Debris from a pool cleaning robot collects here: at least 2 litres, 0.5 kg wet, while 12 m³ of water an hour passes out through 0.3 mm polyester mesh on the walls. Datum: the middle of the front lower edge, y to the rear, z along the way it is lifted out, 6 degrees back from upright. Below, the hull's level nest is 238.4 x 70 mm, with a throat 177 x 25 mm that begins 3 mm behind the front. A rubber flap, 175 x 35 mm, closes the inlet at z 27; its three 3 mm buttons sit at x 0 and ±60, y 33.2. The lid, 250.4 x 106.4 mm inside, lies on a plane that meets the front at z 181 and falls 25.5 degrees to the rear. It has a catch window 15.2 mm wide at each end, with its sill 18.2 mm below that plane, and slots in front at x ±54, 13.6 mm wide and 3.2 mm deep. 20,000 a year.

I mould it in PP, which is tough and light, stands pool water, and melts cleanly round the edges of a mesh. Walls are 2 mm.

The foot is 238 x 69.6 mm, measured level, and fits the nest with about 0.5 mm to spare from front to rear. The rear wall leans out by 9.7 degrees, the sides by 1.7 and the front by 0.7: the basket fills the lid at its rim, empties easily and leaves its core. It holds about 2.7 litres.

There are 24 windows: 12 in front, 8 behind and 2 on each side. Their 44,600 mm² keep the flow to 3.33 l/s / 0.0446 m² = 0.075 m/s, and the bars between them support the mesh.

The inlet rises to z 27, so the first 0.2 litres of debris lie round it; what comes after lies on the flap too. A ledge in front carries the flap's free edge.

At each end a barb stands about 4 mm out of the wall, and so reaches 2 mm into the lid's catch. Two tongues on the front hook 1.8 mm into its slots. Four slides form windows, barbs and tongues.

CAD program (FreeCAD, mm):

```python
"""Basket."""

import math
import FreeCAD as App
import Part
from FreeCAD import Vector

DRAFT = 1
DEEP_DRAFT = 0.55
BASKET_LEAN = 6
BASKET_H = 181
BASKET_RAKE = 25.5
BASKET_HALF, BASKET_DEPTH, BASKET_WALL, BASKET_CORNER = 119, 68, 2, 9
SIDE_FLARE, REAR_FLARE, FRONT_FLARE = 1.7, 9.7, 0.7
INLET_HALF = 86
INLET_FRONT = 3.2
INLET_REAR = 27.8
INLET_TOP = 27
INLET_PLUGS = (-60, 0, 60)
INLET_PLUG_Y = 33.2
INLET_LEDGE = 6
BASKET_LID_HALF = 126.5
BASKET_LID_L = 109
BASKET_LID_Y = 45.4
HANDLE_X = 54
BARB_HALF = 7
BARB_DROP = 18
BARB_BITE = 2
TONGUE_HALF, TONGUE_DROP, TONGUE_BITE, TONGUE_RAKE = 6, 3, 1.8, 15  # two tongues hook into the lid's front skirt, in line with the handle's posts
WINDOW_XS = ((3, 47), (61, 115))
WINDOW_WS, SIDE_WINDOW_Y, SIDE_WINDOW_W = ((36, 76), (82, 122)), 37, 48
DOWN = Vector(0, 0, -1)
RIGHT = Vector(1, 0, 0)
LEFT = Vector(-1, 0, 0)


def slope(angle):
    return math.tan(math.radians(angle))


def polar(r, angle):
    return r * math.cos(math.radians(angle)), r * math.sin(math.radians(angle))


def pair(*solids):
    """The solids and their mirror images on the other side."""
    return [*solids, *(s.mirror(Vector(0, 0, 0), RIGHT) for s in solids)]


def polygon(points):
    """A closed wire through the points."""
    points = [Vector(*p) for p in points]
    return Part.makePolygon(points + points[:1])


def frame(x0, x1, y0, y1, z, r=0):
    """A rectangle at height z, with corners of radius r."""
    if not r:
        return polygon([(x0, y0, z), (x1, y0, z), (x1, y1, z), (x0, y1, z)])
    corners = ((x0 + r, y0 + r, 180), (x1 - r, y0 + r, 270), (x1 - r, y1 - r, 0), (x0 + r, y1 - r, 90))
    arcs = [Part.makeCircle(r, Vector(x, y, z), Vector(0, 0, 1), a, a + 90) for x, y, a in corners]
    edges = []
    for arc, following in zip(arcs, arcs[1:] + arcs[:1]):
        edges += [arc, Part.makeLine(arc.valueAt(arc.LastParameter), following.valueAt(following.FirstParameter))]
    return Part.Wire(edges)


def block(x0, x1, y0, y1, z0, z1, r=0, draft=DRAFT):
    """A box that has the given plan at z0, and narrows toward z1; a negative draft widens it."""
    k = abs(z1 - z0) * slope(draft)
    return Part.makeLoft([frame(x0, x1, y0, y1, z0, r), frame(x0 + k, x1 - k, y0 + k, y1 - k, z1, r and max(r - k, 0.2))], True, True)


def between(*polygons):
    """A solid with flat faces through polygons of as many corners."""
    return Part.makeLoft([polygon(p) for p in polygons], True, True)


def along_x(points, x0, x1):
    """A prism from x0 to x1, of a polygon given in y and z."""
    return Part.Face(polygon([(x0, y, z) for y, z in points])).extrude(Vector(x1 - x0, 0, 0))


def along_y(points, y0, y1):
    """A prism from y0 to y1, of a polygon given in x and z."""
    return Part.Face(polygon([(x, y0, z) for x, z in points])).extrude(Vector(0, y1 - y0, 0))


def plane(at, x_dir, z_dir):
    """The placement with its origin at a point, and its x and z axes along the given directions."""
    return App.Placement(at, App.Rotation(x_dir, z_dir.cross(x_dir), z_dir, "ZXY"))


def above(place, offset=0):
    """All the space that matters above a plane, from the given offset on."""
    return Part.makeBox(800, 800, 500, Vector(-400, -400, offset)).transformed(place.toMatrix())


BASKET_FLOOR = plane(Vector(0, 0, 0), RIGHT, Vector(0, *polar(1, 90 + BASKET_LEAN)))
BASKET_RIM = plane(Vector(0, BASKET_LID_Y, BASKET_H - BASKET_LID_Y * slope(BASKET_RAKE)), RIGHT, Vector(0, *polar(1, 90 - BASKET_RAKE)))
FRONT_WALL = plane(Vector(0, 0, 0), RIGHT, Vector(0, *polar(1, 180 + FRONT_FLARE)))
REAR_WALL = plane(Vector(0, BASKET_DEPTH, 0), LEFT, Vector(0, *polar(1, -REAR_FLARE)))
SIDE_WALL, LEFT_WALL = (plane(Vector(k * BASKET_HALF, SIDE_WINDOW_Y, 0), Vector(0, k, 0), Vector(k, 0, -slope(SIDE_FLARE))) for k in (1, -1))


def basket_form(inset):
    """The basket's walls as one solid, which runs on past floor and rim."""
    ends = (-10, BASKET_H + 20)
    side = [(BASKET_HALF + z * slope(SIDE_FLARE) - inset, z) for z in ends]
    front = [(inset - z * slope(FRONT_FLARE), z) for z in ends]
    rear = [(BASKET_DEPTH + z * slope(REAR_FLARE) - inset, z) for z in ends]
    form = along_y([*side, *((-x, z) for x, z in side[::-1])], -220, 220)
    form = form.common(along_x([*rear, *front[::-1]], -220, 220)).Solids[0]
    upright = [e for e in form.Edges if e.BoundBox.ZLength > BASKET_H]
    return form.makeFillet(BASKET_CORNER - inset, upright)


def basket_windows():
    """For each wall the spans (across, up) of its windows."""
    across = [(x0, min(x1, BASKET_HALF - 11)) for x0, x1 in WINDOW_XS]
    across += [(-x1, -x0) for x0, x1 in across]
    tall = (*WINDOW_WS, (WINDOW_WS[1][1] + 6, BASKET_H - 10))
    return {"front": [(x, z) for x in across for z in tall], "rear": [(x, z) for x in across for z in WINDOW_WS], "side": [((-SIDE_WINDOW_W / 2, SIDE_WINDOW_W / 2), z) for z in WINDOW_WS]}


def window_cuts(wall, spans):
    return [block(*x, *z, -BASKET_WALL - 0.2, 0.5, 2, -12).transformed(wall.toMatrix()) for x, z in spans]


def basket_barbs():
    """On either side, under the rim; the window of the lid's clip drops over it, and hangs on its square underside."""
    tip = BASKET_LID_HALF - 1.2 + BARB_BITE
    barb = between(*([(x, -w, top), (x, w, top), (x, w, foot), (x, -w, foot)] for x, w, top, foot in (
        (tip - 5, BARB_HALF + 0.1, 8 - BARB_DROP, -BARB_DROP - 0.05), (tip, BARB_HALF, 1 - BARB_DROP, -BARB_DROP))))
    return [s.transformed(BASKET_RIM.toMatrix()) for s in pair(barb)]


def basket_tongues():
    """On the right and left of the front wall, under the rim: they keep the lid's long edge down against the flow. The skirt rides over their ramps, and hangs on their raked undersides."""
    tip = 1.3 - BASKET_LID_L / 2 - TONGUE_BITE
    hook = -TONGUE_DROP - TONGUE_BITE * slope(TONGUE_RAKE)
    tongue = between(*([(HANDLE_X - w, tip + y, hook + top), (HANDLE_X + w, tip + y, hook + top), (HANDLE_X + w, tip + y, hook + foot), (HANDLE_X - w, tip + y, hook + foot)] for y, w, top, foot in (
        (4, TONGUE_HALF + 0.2, 4.8, 4 * slope(TONGUE_RAKE)), (0, TONGUE_HALF, 0.8, 0))))
    return [s.transformed(BASKET_RIM.toMatrix()) for s in pair(tongue)]


windows = basket_windows()
room = basket_form(BASKET_WALL).common(above(BASKET_FLOOR, BASKET_WALL))
room = room.cut(block(-INLET_HALF - 2, INLET_HALF + 2, -5, INLET_PLUG_Y + 5.4, INLET_TOP, -2, draft=-DRAFT))

basket = basket_form(0).fuse(basket_tongues())
basket = basket.common(above(BASKET_FLOOR))
basket = basket.cut(above(BASKET_RIM))
basket = basket.fuse(basket_barbs())
basket = basket.cut(room)
# The inlet, with a ledge for the free edge of its flap, and the hollow under the ledge that holds the flap
inlet = block(-INLET_HALF, INLET_HALF, INLET_FRONT, INLET_REAR, INLET_TOP, -2, draft=-DRAFT)
inlet = inlet.cut(along_x([(0, INLET_TOP + 1), (INLET_LEDGE, INLET_TOP + 1), (INLET_LEDGE, INLET_TOP - 1.5), (0, INLET_TOP - 6)], -BASKET_HALF, BASKET_HALF))
basket = basket.cut(inlet)
basket = basket.cut(block(-INLET_HALF, INLET_HALF, INLET_PLUG_Y - 2.8, INLET_PLUG_Y + 3.2, INLET_TOP - 2, -2, draft=-DEEP_DRAFT))
basket = basket.cut([Part.makeCylinder(3 / 2, 3, Vector(x, INLET_PLUG_Y, INLET_TOP), DOWN) for x in INLET_PLUGS])
basket = basket.cut([*window_cuts(FRONT_WALL, windows["front"]), *window_cuts(REAR_WALL, windows["rear"]), *window_cuts(SIDE_WALL, windows["side"]), *window_cuts(LEFT_WALL, windows["side"])])

result = basket.removeSplitter()
Part.show(result)
```
